One long side of the satellite is its service door: the board stack's leads are plugged and the battery changed through it, so this wall goes on last and comes off again. It also stiffens the box and carries a solar panel.

From the middle of the side, with y along the body and h across:
- The rails leave 83 mm between them, and the box is 352 mm long over its end plates.
- M3 threads wait at y = ±173, h = ±28; y = -145.4 and -52.8, h = ±34.5; and y = 61, h = ±15.
- The panel, 300 x 82 x 2 mm, lies on 0.5 mm washers, with M2.5 x 5 screws at (±137, ±16) and (0, 30).
- Its lead passes at (0, -12) and needs 10 x 6 mm inside a 0.8 mm edge strip.

Panel and cells weigh 0.11 kg, so 22 N at 20 g. We need two walls a year.

A flat plate does this job, and its thickness is the only real choice. I take 3 mm 6061-T6. The panel's screws reach 2.5 mm into it, over five turns of M2.5, which is ample for 22 N on five screws. A countersunk M3 head sinks 1.7 mm and leaves 1.3 mm of straight hole under it.

Those heads must be countersunk, because six of the ten lie under the panel, which stands only 0.5 mm off the wall. The other four lie 3 mm from the wall's ends, and their countersinks are 6.7 mm wide, so at a square edge each would break through the end face by 0.36 mm and leave a sharp edge of 45°. Both outer end edges therefore have a 0.6 mm chamfer. The countersinks run out in it 0.48 mm down, 0.12 mm short of the end face, and meet it at 90° or more. The seat is whole below that and holds.

The outline is 352 x 82.6 mm: flush with the end plates' outer faces, and 0.2 mm clear of each rail, so the wall lifts straight out. The lead's opening is 12 x 8 mm with 3.5 mm corners, which the edge strip can follow. Milling the holes and outline in one clamping keeps the ten screws in register.

CAD program (build123d, mm):

```python
"""Side wall. X is the brief's y and Y is its h; z = 0 is the inner face."""

from build123d import *

PLATE_IN, PLATE_T = 170, 6
PLATE_OUT = PLATE_IN + PLATE_T
SIDE_T = 3
SIDE_HALF = 41.3
END_CHAMFER = 0.6  # the end screws' countersinks run out in it, short of the end face
BULKHEAD_T = 6
CLEAR = {2: 2.4, 2.5: 2.9, 3: 3.4}  # ISO 273 clearance holes
SINK = 2.24  # ISO 10642 head, in diameters
SIDE_END_Z = (-28, 28)
LEAD_HOLE = (12, 8)
PORT_R = 3.5
SIDE_LEAD = (0, -12)
SIDE_PANEL_HOLES = ((-137, -16), (-137, 16), (0, 30), (137, -16), (137, 16))
BOARD_T = 1.6
SPACER_L = 15.24
STACK = ("Data transmitter", "Command radio", "Computer board", "Attitude board", "Power board")
STACK_FRONT = -140
BOARD_PITCH = BOARD_T + SPACER_L
NUT_T = 2.4
STACK_ENDS = (STACK_FRONT - NUT_T, STACK_FRONT + len(STACK) * BOARD_PITCH)  # the bulkheads' inner faces
STACK_SIDE_Z = (-34.5, 34.5)
WHEEL_EDGE_Z = (-15, 15)
WHEEL_BULKHEAD_Y = 64


def level(points, z):
    return [(x, y, z) for x, y in points]


STACK_SCREW_Y = (STACK_ENDS[0] - BULKHEAD_T / 2, STACK_ENDS[1] + BULKHEAD_T / 2)
WHEEL_EDGE_SCREWS = [(WHEEL_BULKHEAD_Y - BULKHEAD_T / 2, z) for z in WHEEL_EDGE_Z]
SIDE_SCREWS = [(y, z) for y in STACK_SCREW_Y for z in STACK_SIDE_Z] + WHEEL_EDGE_SCREWS + [(s * (PLATE_IN + PLATE_T / 2), z) for s in (-1, 1) for z in SIDE_END_Z]

with BuildPart() as wall:
    with BuildSketch():
        Rectangle(2 * PLATE_OUT, 2 * SIDE_HALF)
        with Locations(SIDE_LEAD):
            RectangleRounded(*LEAD_HOLE, PORT_R, mode=Mode.SUBTRACT)
    extrude(amount=SIDE_T)
    chamfer([e for e in wall.edges().filter_by(Axis.Y).group_by(Axis.Z)[-1] if abs(e.center().X) > PLATE_OUT - 1], END_CHAMFER)
    with Locations(level(SIDE_SCREWS, SIDE_T)):
        CounterSinkHole(CLEAR[3] / 2, SINK * 3 / 2, counter_sink_angle=90)
    with Locations(SIDE_PANEL_HOLES):
        Hole(2.5 / 2)

result = wall.part
```
